When a pusher shoves a round part, 50 mm across, 20 mm high and up to 0.3 kg, off a belt at about 0.3 m/s, something must stop it and let it fall straight down. Take as datum the slot's centre on the conveyor rail's outer face, at the pusher's axis. The belt's surface is 28 mm higher. The pusher's jaw, 57 mm wide, comes 14 mm past the face, and the part's centre is then 23 mm past it. Below hangs a chute whose mouth begins 16 mm under the datum and reaches 67.6 mm out; its two ears lie against this piece and share its M6 screws, 68 mm to either side. At one station a clip for two leads is fixed with an M4 screw, 54 mm along and 34 mm up. Three are needed a year, for a dry classroom.

The part needs a pocket that is open below, so I fold one strip of 1.5 mm stainless four times into a tapered bay with a tab at each side. Stainless takes the knocks and the rubbing without a coating.

The bay is 65 mm deep. A 50 mm part resting against its back is 15 mm clear of the rail, so it drops freely. The mouth is 88 mm wide and narrows to 40 mm at the back: the slanting sides centre the part, and the jaw keeps about 10 mm of clearance to them at the end of its stroke.

Upward the sheet reaches 43 mm, which covers 15 of the part's 20 mm of height. Downward it stops at 12 mm, just above the chute.

The tabs carry the 6.6 mm holes at ±68 mm. All three pieces get the 4.5 mm clip hole, so they stay interchangeable.

The part in CadQuery (millimetres):

```python
"""Far guide. Stops the part that is pushed off the belt and lets it drop; the origin lies on the far rail's slot."""

import math

import cadquery as cq

CLEAR = {3: 3.4, 4: 4.5, 5: 5.5, 6: 6.6, 8: 9, 10: 11}  # ISO 273 medium
THIN, THIN_R, THIN_CORNER = 1.5, 1.5, 3  # stainless sheet, its inside bend radius, and its corners
GUIDE_MOUTH, GUIDE_BACK, GUIDE_DEEP, GUIDE_W = 88, 40, 65, 158
GUIDE_UP, GUIDE_DOWN, GUIDE_SCREW_X = 43, 12, 68  # from the rail's slot
GUIDE_CLIP = (54, 34)


def upright_at(points):
    """Picks the upright edges that stand on the given (x, y) points."""
    middle = (GUIDE_UP - GUIDE_DOWN) / 2
    return lambda edge: any((edge.Center() - cq.Vector(x, y, middle)).Length < 0.01 for x, y in points)


GUIDE_LINE = [(-GUIDE_W / 2, 0), (-GUIDE_MOUTH / 2, 0), (-GUIDE_BACK / 2, GUIDE_DEEP), (GUIDE_BACK / 2, GUIDE_DEEP), (GUIDE_MOUTH / 2, 0), (GUIDE_W / 2, 0)]

# The other side of the sheet: each bend's corner moves outwards by the mitre
bend = math.atan2(GUIDE_DEEP, (GUIDE_MOUTH - GUIDE_BACK) / 2)
mitre = THIN * math.tan(bend / 2)
far = [(x + math.copysign(mitre, x), y + THIN) for x, y in GUIDE_LINE[1:-1]]
far = [(-GUIDE_W / 2, THIN), *far, (GUIDE_W / 2, THIN)]

inside = [far[1], GUIDE_LINE[2], GUIDE_LINE[3], far[4]]
outside = [GUIDE_LINE[1], far[2], far[3], GUIDE_LINE[4]]

guide = (
    cq.Workplane("XY")
    .workplane(offset=-GUIDE_DOWN)
    .polyline(GUIDE_LINE + far[::-1])
    .close()
    .extrude(GUIDE_DOWN + GUIDE_UP)
)
guide = guide.edges("|Z").filter(upright_at(inside)).fillet(THIN_R)
guide = guide.edges("|Z").filter(upright_at(outside)).fillet(THIN_R + THIN)
guide = guide.edges("|Y").fillet(THIN_CORNER)

screw_holes = (
    cq.Workplane("XZ")
    .pushPoints([(-GUIDE_SCREW_X, 0), (GUIDE_SCREW_X, 0)])
    .circle(CLEAR[6] / 2)
    .extrude(-THIN)
)
clip_hole = cq.Workplane("XZ").center(*GUIDE_CLIP).circle(CLEAR[4] / 2).extrude(-THIN)

result = guide.cut(screw_holes).cut(clip_hole)
```
